- One of four corner uprights of the stand that a small pick robot hangs in. Indoors, dry. Four a year.
- Datum: the centre of its lower end.
- Below it lies a foot plate, 40 mm square, with holes for M5 screws at (±10, ±10). The screws reach 12 mm past the plate. Through its middle comes the M8 stud of a levelling foot, which reaches up to 18 mm past the plate and needs free room in the post.
- Rails butt on two adjoining sides: a pair whose top is at 127 mm, and a pair 60 mm high whose top is at 1,100 mm, flush with the post.
- Corner brackets hold the rails with M5 screws 10 mm either side of the post's centreline. Their height must stay adjustable while the stand is squared.
- A plastic cap closes the top with four pegs, 4.3 mm thick, at (±10, ±10).
- Load: 170 N downwards, half of a 34 kg machine when it rocks on two feet.

170 N is little for any 40 mm bar, so the joints decide. The brackets must slide until the stand is square, which drilled holes would not allow. I take slotted aluminium profile, 40 x 40, with 6 mm slots at 20 mm pitch: two on each side, right where the bracket screws come. It is sawn to 1,100 mm.

The profile also has four 4.2 mm cores at (±10, ±10), which is the drill size for M5. At the lower end I tap them 14 mm deep, 2 mm more than the screws reach. At the top they stay plain, and the cap's 4.3 mm pegs press into them. The foot's M8 stud stands in the hollow down the middle, which is 12 mm wide. No other hole is needed, and since all four sides are alike, a post fits any corner.

CAD program (build123d, mm):

```python
"""Post."""

from functools import cache
from math import cos, radians, sin
from build123d import *

CELL, SLOT, SLOT_LIP, SLOT_WIDE, SLOT_DEEP, SLOT_FLOOR, CORE, SKIN = 20, 6, 1.6, 11, 6, 5.8, 4.2, 1.8
FRAME_TOP = 1125
FOOT_H = 13
FOOT_NUT = 4
FOOT_PLATE = 8
POST_BOTTOM = FOOT_H + FOOT_NUT + FOOT_PLATE
POST_L = FRAME_TOP - POST_BOTTOM
CORES = [(x * CELL / 2, y * CELL / 2) for x in (-1, 1) for y in (-1, 1)]
CORE_TAP = 14
UP = (Align.CENTER, Align.CENTER, Align.MIN)


def turned(point, angle):
    """A point of the plane, turned about the origin."""
    c, s = cos(radians(angle)), sin(radians(angle))
    return (point[0] * c - point[1] * s, point[0] * s + point[1] * c)


@cache
def profile_section(across, high):
    """Slotted profile of so many cells: a slot on each outer side of a cell, a core in it, and one hollow between the cells."""
    w, h = across * CELL, high * CELL
    knee = SLOT_DEEP - (SLOT_WIDE - SLOT_FLOOR) / 2
    slot = [(SLOT / 2, 0), (SLOT / 2, -SLOT_LIP), (SLOT_WIDE / 2, -SLOT_LIP), (SLOT_WIDE / 2, -knee), (SLOT_FLOOR / 2, -SLOT_DEEP)]
    with BuildSketch() as section:
        RectangleRounded(w, h, 1)
        for angle, cells, deep in ((0, across, h), (90, high, w), (180, across, h), (270, high, w)):
            hollow = [(3, -SKIN), (3, -4), (6, -7), (6, -deep / 2 - 1)]
            for shape, count in ((slot, cells), (hollow, cells - 1)):
                for k in range(count):
                    middle = (k - (count - 1) / 2) * CELL
                    corners = [(middle + x, deep / 2 + y) for x, y in [*reversed(shape), *((-x, y) for x, y in shape)]]
                    Polygon(*[turned(p, angle) for p in corners], align=None, mode=Mode.SUBTRACT)
        with GridLocations(CELL, CELL, across, high):
            Circle(CORE / 2, mode=Mode.SUBTRACT)
    return section.sketch


length = POST_L

with BuildPart() as bar:
    extrude(profile_section(2, 2), length, dir=(0, 0, 1))
    with Locations(*CORES):
        Cylinder(2.5, CORE_TAP, align=UP, mode=Mode.SUBTRACT)

result = bar.part
```
